A drone's video unit gives off up to 10 W and sits on your piece, which must both carry and cool it in the airstream. The air comes from the front, from the open sides and from below.

Datum: x from the middle plane, y aft, z above ground. The unit is 33.5 mm square, centred at y -101.8, with its underside at z 21.5. Four M2 screws come from below on a 25.5 mm square; their heads are 3.8 mm across.

The floor plate lies from z 6.5 to 9.5 and has a window 13.3 wide and 30.3 long, centred at y -106, with 1.6 mm corners. Behind, a plate with its top at z 19.5 and its front edge at y -84.5 offers two M3 nuts at x ±3.8, y -79.5. Ahead of y -117.5, camera supports leave only x ±11.5 free.

Air is at 40 °C at most. 2,000 a year.

Ten watts from a small face need metal and surface. The sink is milled from 6061, which conducts well: fins and ducts from below, the plate from above.

The plate is 2 mm thick, just the height between the rear plate and the unit. A lug runs back from it to the two M3 nuts.

Eight short fins, four a side, reach out to x 19 into the side air and stand on the floor plate. Along y they span 21.4 mm, so the M2 heads, 21.7 apart, pass outside them.

The floor's window takes a keel 12.8 x 29.8 mm, with 0.25 mm room all round. Three ducts in it, 2.8 wide and 8 deep, are open in front and below.

Fins and ducts give about 36 cm². At 100 W/m²K in flight, 10 W warms them by 10/(100 x 0.0036) = 28 K, an estimate to be tested. Standing on the ground without wind the unit runs much hotter, so ground time must stay short.

The model, in build123d:

```python
"""Heat sink. Hangs under the video unit: cross fins stand on the bottom plate, and a ducted keel sits in its window."""

import math
from build123d import *

PLATE = 3
ARM_T = 7
BELLY = 6.5  # underside of the bottom plate, over the floor
DECK = BELLY + PLATE
ARM_TOP = DECK + ARM_T
CLAMP_TOP = ARM_TOP + PLATE
M3_CLEAR = 3.2
M2_CLEAR = 2.2
CORNER = 1.6  # the keel's upright corners, with the same radius as the window's
FRONT_POST = (12.7, -79.5)
SINK_BOLT = (3.8, FRONT_POST[1])
VENT_Y, VENT_L, VENT_W = -106, 30.3, 13.3
VIDEO_Y = -101.8
VIDEO_W = 33.5
VIDEO_HOLES = 25.5
VIDEO_Z = 21.5
SINK_T, FIN_HALF, FIN_SPAN, FIN_GAP, FIN_PITCH, FIN_BEVEL, DUCT_W, DUCT_H = VIDEO_Z - CLAMP_TOP, 19, 21.4, 2.8, 6.5, 3.5, 2.8, 8
SINK_LUG = 3.6  # from the axes of the two M3 screws to the lug's edge


def both(*places):
    """Each place on the left, then on the right."""
    return [(side * p[0], *p[1:]) for p in places for side in (1, -1)]


def whole(half):
    """An outline from its half on the +x side."""
    return [*half, *((-x, y) for x, y in reversed(half) if x)]


def shape(points, radius=0.0, inside=None):
    """A polygon as a face; its outside corners are rounded by radius and its inside ones by inside."""
    pts = [Vector(*p) for p in points]
    if sum(a.X * b.Y - b.X * a.Y for a, b in zip(pts, pts[1:] + pts[:1])) < 0:
        pts.reverse()
    corners = []
    for a, b, c in zip(pts[-1:] + pts, pts, pts[1:] + pts[:1]):
        u, v = (a - b).normalized(), (c - b).normalized()
        r, half = radius if inside is None or u.cross(v).Z < 0 else inside, math.radians(u.get_angle(v)) / 2
        corners.append((b + u * r / math.tan(half), b + (u + v).normalized() * (r / math.sin(half) - r), b + v * r / math.tan(half)) if r else (b, b, b))
    edges = []
    for (p, q, r), following in zip(corners, corners[1:] + corners[:1]):
        edges += [Edge.make_three_point_arc(p, q, r)] if p != r else []
        edges.append(Edge.make_line(r, following[0]))
    return Face(Wire(edges))


VIDEO_SCREWS = both((VIDEO_HOLES / 2, VIDEO_Y - VIDEO_HOLES / 2), (VIDEO_HOLES / 2, VIDEO_Y + VIDEO_HOLES / 2))
FIN_GAPS_Y = [VIDEO_Y + FIN_PITCH * k for k in (-1, 0, 1)]
FIN_EDGES = [VIDEO_Y - FIN_SPAN / 2, *(y + way * FIN_GAP / 2 for y in FIN_GAPS_Y for way in (-1, 1)), VIDEO_Y + FIN_SPAN / 2]
FINS = list(zip(FIN_EDGES[::2], FIN_EDGES[1::2]))  # front and rear face of each
DUCTS_X = [-3.9, 0, 3.9]
KEEL_W, KEEL_L, KEEL_Z, FIN_ROOT = VENT_W - 0.5, VENT_L - 0.5, BELLY + 0.5, 10.2


def sink_outline():
    """The plate under the video unit, with its eight fins, its nose, and the lug that lies on the plate behind."""
    x, y0, y1 = VIDEO_W / 2 - 1.25, VIDEO_Y - VIDEO_W / 2 + 1.3, VIDEO_Y + VIDEO_W / 2 - 1.3
    fins = [p for a, b in FINS for p in ((x - 1, a), (FIN_HALF, a), (FIN_HALF, b), (x - 1, b))]
    fins[0], fins[-1] = (x, fins[0][1]), (x, fins[-1][1])
    nose, lug_x, lug_y = VENT_Y - KEEL_L / 2, SINK_BOLT[0] + SINK_LUG, SINK_BOLT[1] + SINK_LUG
    return shape(whole([(KEEL_W / 2, nose), (KEEL_W / 2, y0), (x, y0), *fins, (x, y1), (lug_x, y1), (lug_x, lug_y)]), 0.5, FIN_GAP / 2 - 0.05)


def ducts():
    with BuildSketch() as slots:
        with Locations(*((x, VENT_Y - 2) for x in DUCTS_X)):
            SlotOverall(KEEL_L + 2, DUCT_W, rotation=90)
    return slots.sketch


under = VIDEO_Z - SINK_T
with BuildPart() as sink:
    with BuildSketch(Plane.XY.offset(DECK)):
        add([shape([(side * FIN_ROOT, a), (side * FIN_HALF, a), (side * FIN_HALF, b), (side * FIN_ROOT, b)], 0.5) for a, b in FINS for side in (1, -1)])
    extrude(amount=under - DECK)
    with BuildSketch(Plane.XY.offset(KEEL_Z)):
        with Locations((0, VENT_Y)):
            RectangleRounded(KEEL_W, KEEL_L, CORNER)
    extrude(amount=under - KEEL_Z)
    with BuildSketch(Plane.XY.offset(under)):
        add(sink_outline())
        with Locations(*VIDEO_SCREWS):
            Circle(M2_CLEAR / 2, mode=Mode.SUBTRACT)
        with Locations(*both(SINK_BOLT)):
            Circle(M3_CLEAR / 2, mode=Mode.SUBTRACT)
    extrude(amount=SINK_T)
    with BuildSketch(Plane.XY.offset(KEEL_Z)):
        add(ducts())
    extrude(amount=DUCT_H, mode=Mode.SUBTRACT)
    with BuildSketch(Plane.XZ.offset(-VIDEO_Y)):
        for side in (1, -1):
            for z, way in ((DECK, 1), (VIDEO_Z, -1)):
                add(shape([(side * (FIN_HALF - FIN_BEVEL - 1), z - way), (side * (FIN_HALF + 1), z - way), (side * (FIN_HALF + 1), z + way * (FIN_BEVEL + 1))]))
    extrude(amount=VIDEO_W / 2, both=True, mode=Mode.SUBTRACT)

result = sink.part
```
